When a plug-in meter is pushed home, its flange needs an earthed stop on each side, so that the contacts don't take the push. The flange is 176 mm across, and its back is 119.5 in front of the box's back. A bracket below has two slots on each side, 8.4 x 4.4, centred 30 out from the meter's centre and 7 above and below it; its raised top is 21 from the box's back as far as 47 out, and beyond that its foot is at 3. An insulator clamps down on the raised top, with grooves 4.5 wide and 4 deep at the same ±7. Expect 220 N on each stop. Live terminals lie above and below at 45 degrees. For 20,000 sockets, 40,000 are needed.

One piece of 4 mm C45 wire does the whole job, bent hook to hook on a CNC bender with a single bend radius and then zinc plated. Wire has little surface near the live terminals, and it carries earth from bracket to flange without a joint.

Each end hooks down through a slot and runs out along the bracket's raised top, where the insulator's 4 mm groove traps it. It then drops to the bracket's foot and stands there before rising, so the push goes into the foot and not the hook. Each leg takes 110 N, 110 / 12.6 = 9 MPa in compression. Outward bending is far greater: the wire stands on the foot only as far as 72 out, and the top bar reaches 85, so the lower bend sees up to 110 x 13 / 6.28 = 228 MPa. Even normalised C45 yields only at 340. Bending from the legs' lean comes on top and is to be tested.

The legs spread from 7 to 24 mm off centre, which steadies the flange. The top bar bows out to 85 from the meter's centre, under the flange's rim.

CAD program (build123d, mm):

```python
"""Meter support."""

from build123d import *

T = 1.5
HAT_Z = 21
WIRE_D, WIRE_R, WIRE_Y, HOOK_X, SUPPORT_X, SUPPORT_Y, SUPPORT_Z = 4, 6, 7, 28, 78, 24, 117.5
SUPPORT_HALF = [(HOOK_X, WIRE_Y, 9), *[(x, WIRE_Y, HAT_Z + WIRE_D / 2) for x in (HOOK_X, 52)],
                *[(x, WIRE_Y, 2 * T + WIRE_D / 2) for x in (60, SUPPORT_X)], (SUPPORT_X, SUPPORT_Y, SUPPORT_Z)]  # each leg stands on the bracket's foot
SUPPORT_PATH = SUPPORT_HALF + [(85, 0, SUPPORT_Z)] + [(x, -y, z) for x, y, z in reversed(SUPPORT_HALF)]

with BuildPart() as support:
    with BuildLine() as path:
        FilletPolyline(*SUPPORT_PATH, radius=WIRE_R)
    with BuildSketch(Plane(SUPPORT_PATH[0])):
        Circle(WIRE_D / 2)
    sweep(path=path.wire())

result = support.part
```
